This plate carries a heated tube shaker. Datum: its top face, under the tube array's middle; x right, y back.

- Feet and pillars: M6 at (243, −234), (243, 172), (−239, 172), (−239, −189).
- Heater, 8 kg: M6 rods at (±84, ±63).
- Lift screws at (±172, ±70), each in two 608 bearings. A cup with a Ø44 × 4 flange (three M3, radius 17.5) holds their lower 10 mm. The pulley ends 33 below the flange's seat; the housing floor is at z −43.5.
- Ø12 guide rods at (±172, 0), M5 from below.
- NEMA 23 motor on top at (0, −211), shaft down, 6 mm take-up.
- Brackets, M4: x −200, −45, 120 at y −179; x −222 at y −42, −18.
- A belt drive sinks through: pulley radius 24.5 at (172, −136), 9.3 at (228, −62). The small one slides 3 mm either way in y to tension the belt.

Lift force: 600 N. Leads and air pass through. 120 a year.

Seats for bearings and rods must stay in line with each other, so I put them all in one flat plate of 6061-T6. The outline and windows are laser-cut, which needs no tooling at 120 a year; seats and motor slots are then milled.

The lift screws set the thickness. Each cup's flange is sunk 4 mm into the underside, the bearings enter 4 mm further, and a 2 mm lip stops them: 10 mm in all. With the flange on the surface the pulleys would hang 0.5 mm above the floor; sunk, they clear it by 4.5.

The guide rods stand in seats 3 mm deep. The motor's holes are slots with 6 mm of travel, so sliding the motor tensions the belt. The opening for the sinking belt follows its two pulleys with about 2.5 mm to spare while the small one is in mid-slide. Slid fully back, that pulley would overlap the edge of this outline by 0.3 mm, so the opening also takes in a circle of radius 12 at (228, −59), which leaves 2.7 mm. Beside the lift screw at (172, −70) the cup's flange stands 1.2 mm into the opening; the belt still clears it by about 1 mm with the pulley slid fully back. Ten rounded windows pass leads and air and save weight.

CAD program (FreeCAD, mm):

```python
"""Base plate. Carries heater and lift between its four feet. Here z counts from the bench: the brief's datum, the top face, lies at z 62."""

import math
import FreeCAD as App
import Part
from FreeCAD import Vector

UP = Vector(0, 0, 1)
DOWN = Vector(0, 0, -1)


def four(x, y, about=(0, 0)):
    return [(about[0] + i * x, about[1] + j * y) for i, j in ((1, -1), (1, 1), (-1, 1), (-1, -1))]


def polar(r, *angles, about=(0, 0)):
    return [(about[0] + r * math.cos(math.radians(a)), about[1] + r * math.sin(math.radians(a))) for a in angles]


def ring(r, count, first=0, about=(0, 0)):
    return polar(r, *[first + k * 360 / count for k in range(count)], about=about)


CLEAR = {2.5: 2.9, 3: 3.4, 4: 4.5, 5: 5.5, 6: 6.6}
NEMA23 = 23.57
BEARING_SEAT = 21.99
BEARING_W = 7
BEARING_LIP = 18
WELL_PITCH = 42
BASE_FEET = [(243, -234), (243, 172), (-239, 172), (-239, -189)]
BASE_Z, BASE_TOP, BASE_X, BASE_Y = 52, 62, (-250, 253), (-246, 184)
BASE_WINDOWS = [(-66, 66, -70, 70), (-136, 136, 88, 170), (-150, 136, -152, -88), (-215, -45, -234, -186), (45, 215, -234, -186),
                (-238, -202, 5, 150), (-238, -202, -140, -62), (202, 240, -20, 150), (102, 142, -70, 70), (-142, -102, -70, 70)]
TIE_RODS = four(2 * WELL_PITCH, 1.5 * WELL_PITCH)
DRIVE_X = 172
LIFT_SCREWS, GUIDES, LIFT_MOTOR = four(DRIVE_X, 70), [(DRIVE_X, 0), (-DRIVE_X, 0)], (0, -211)
TAKE_UP = 6
CUP_SCREW_R = 17.5
CUP_DEPTH = 10
SEAT_DEPTH = 2 * BEARING_W - CUP_DEPTH
CUP_RECESS, CUP_SUNK = 45, 4  # the cups lie sunk in the base plate, which keeps the pulleys off the housing floor
LIFT_CUP_Z = BASE_Z + CUP_SUNK
GUIDE_D = 12
GUIDE_Z = 59
LIMIT_X, LIMIT_Y = -204, -30
LIMIT_SCREWS = [(LIMIT_X - 18, LIMIT_Y + dy) for dy in (-12, 12)]
CRANKS = four(DRIVE_X, 136)
SHAKER_MOTOR = (228, -62)
SHIELD_Y = -190
SHIELD_SCREWS = [(x, SHIELD_Y + 11) for x in (-200, -45, 120)]


def drill(shape, spots, z, d, depth, way=DOWN):
    """Drills a hole at each spot, starting at height z and going the given way."""
    return shape.cut([Part.makeCylinder(d / 2, depth, Vector(x, y, z), way) for x, y in spots])


def seat(shape, spots, z, d, sunk, bore, depth, way=DOWN):
    """A bearing or pilot seat with its lead-in, and the hole through its shoulder."""
    shape = shape.cut([Part.makeCone(d / 2 + 0.3, d / 2, 0.3, Vector(x, y, z), way) for x, y in spots])
    shape = drill(shape, spots, z, d, sunk, way)
    return drill(shape, spots, z, bore, depth, way)


def belt_line(wheels):
    """The outline round wheels (centre, radius), listed anticlockwise."""
    runs = []
    for (a, ra), (b, rb) in zip(wheels, wheels[1:] + wheels[:1]):
        out = math.degrees(math.atan2(b[1] - a[1], b[0] - a[0]) - math.acos((ra - rb) / math.dist(a, b)))
        runs.append((out, Vector(*polar(ra, out, about=a)[0], BASE_Z), Vector(*polar(rb, out, about=b)[0], BASE_Z)))
    edges = []
    for (before, _, start), (after, end, onward), (centre, r) in zip(runs[-1:] + runs, runs, wheels):
        middle = Vector(*polar(r, before + (after - before) % 360 / 2, about=centre)[0], BASE_Z)
        edges.append(Part.Arc(start, middle, end).toShape())
        edges.append(Part.LineSegment(end, onward).toShape())
    return Part.Face(Part.Wire(edges))


def window(xs, ys, r):
    (x0, x1), (y0, y1) = xs, ys
    return belt_line([((x0 + r, y0 + r), r), ((x1 - r, y0 + r), r), ((x1 - r, y1 - r), r), ((x0 + r, y1 - r), r)])


def slot(spot, width):
    """A slot along Y that gives a motor its take-up."""
    x, y = spot
    return belt_line([((x, y - TAKE_UP / 2), width / 2), ((x, y + TAKE_UP / 2), width / 2)])


t = BASE_TOP - BASE_Z
part = window(BASE_X, BASE_Y, 4).extrude(Vector(0, 0, t))
openings = [window((x0, x1), (y0, y1), 8) for x0, x1, y0, y1 in BASE_WINDOWS]
openings.append(belt_line([(CRANKS[0], 27), (SHAKER_MOTOR, 12)]))  # the shaker's belt sinks through here
openings.append(slot(LIFT_MOTOR, 38.5))  # NEMA 23 face, slotted to tension the belt
openings += [slot(p, CLEAR[4]) for p in four(NEMA23, NEMA23, LIFT_MOTOR)]
part = part.cut([face.extrude(Vector(0, 0, t)) for face in openings])
# room for the shaker's small pulley, slid fully back
part = drill(part, [(SHAKER_MOTOR[0], SHAKER_MOTOR[1] + TAKE_UP / 2)], BASE_TOP, 24, t)

part = drill(part, LIFT_SCREWS, BASE_Z, CUP_RECESS, CUP_SUNK, UP)
part = seat(part, LIFT_SCREWS, LIFT_CUP_Z, BEARING_SEAT, SEAT_DEPTH, BEARING_LIP, t, UP)
part = seat(part, GUIDES, BASE_TOP, GUIDE_D, BASE_TOP - GUIDE_Z, CLEAR[5], t)
part = drill(part, [p for s in LIFT_SCREWS for p in ring(CUP_SCREW_R, 3, 90, s)], BASE_TOP, 3, t)
part = drill(part, SHIELD_SCREWS + LIMIT_SCREWS, BASE_TOP, 4, t)
part = drill(part, BASE_FEET + TIE_RODS, BASE_TOP, CLEAR[6], t)

result = part.removeSplitter()
Part.show(result)
```
